Four pivots of a patrol robot's suspension and steering need the same barrel, 400 a year, each held at mid-length in a steel plate cut to suit: two in a hole through a plate 8 thick, the two at the front wheels in an open seat, not quite half round, at the end of a plate 10 thick. Every barrel takes a flanged bronze bush at each end (16 bore, 22 outside, 16 long, flange 28 x 2). Three sit in forks 58 wide, with 0.6 of end play left over; the fourth floats in a fork 62 wide. The hardest-worked ones carry a front wheel 55 from their axis, with 350 N on it and three times that in a jolt, out in the spray.

The length follows from the narrower forks: 58 less 0.6 of play and two 2 mm flanges leaves 53.4. The bore finishes at 22, for the bushes.

I turn it from S235, which welds readily into its plate. The outside is 32, so 5 mm of wall stands between the weld and the bushes, and the 28 mm flanges land fully on the end faces.

Welding pulls a bore out of round, so this one is reamed only afterwards, in one pass through both seats. That also keeps the bushes in line. A bore turned to its full 22 would leave the reamer nothing to cut, so I turn it to 21.7, with chamfers that open to 23, and have it reamed to 22 H7 once welded.

The bushes' middles lie 37.4 apart. A jolt of 1,050 N at 55 gives 1,050 x 55 / 37.4 = 1,540 N on each, or 6 MPa over 16 x 16, which is little for bronze. The chamfers are turned at 0.65; the 0.5 that reaming leaves of them leads the bushes in.

The model, in CadQuery:

```python
"""Short boss."""

import cadquery as cq

BOSS_D = 32
BUSH_D = 22
REAMING = 0.3  # left in the bore, which is reamed to 22 H7 once the boss is welded in
BUSH_FLANGE = 2
END_PLAY = 0.6
SHORT_GAP = 58


def make_boss(gap):
    half = (gap - END_PLAY) / 2 - BUSH_FLANGE
    lead_in = 0.5 + REAMING / 2  # 0.5 of the chamfer outlasts the reamer
    return (
        cq.Workplane("XY")
        .cylinder(2 * half, BOSS_D / 2)
        .edges("%CIRCLE")
        .chamfer(0.5)
        .faces(">Z")
        .workplane(origin=(0, 0, 0))
        .hole(BUSH_D - REAMING)
        .edges("%CIRCLE")
        .edges(cq.selectors.RadiusNthSelector(0))
        .chamfer(lead_in)
    )


result = make_boss(SHORT_GAP)
```
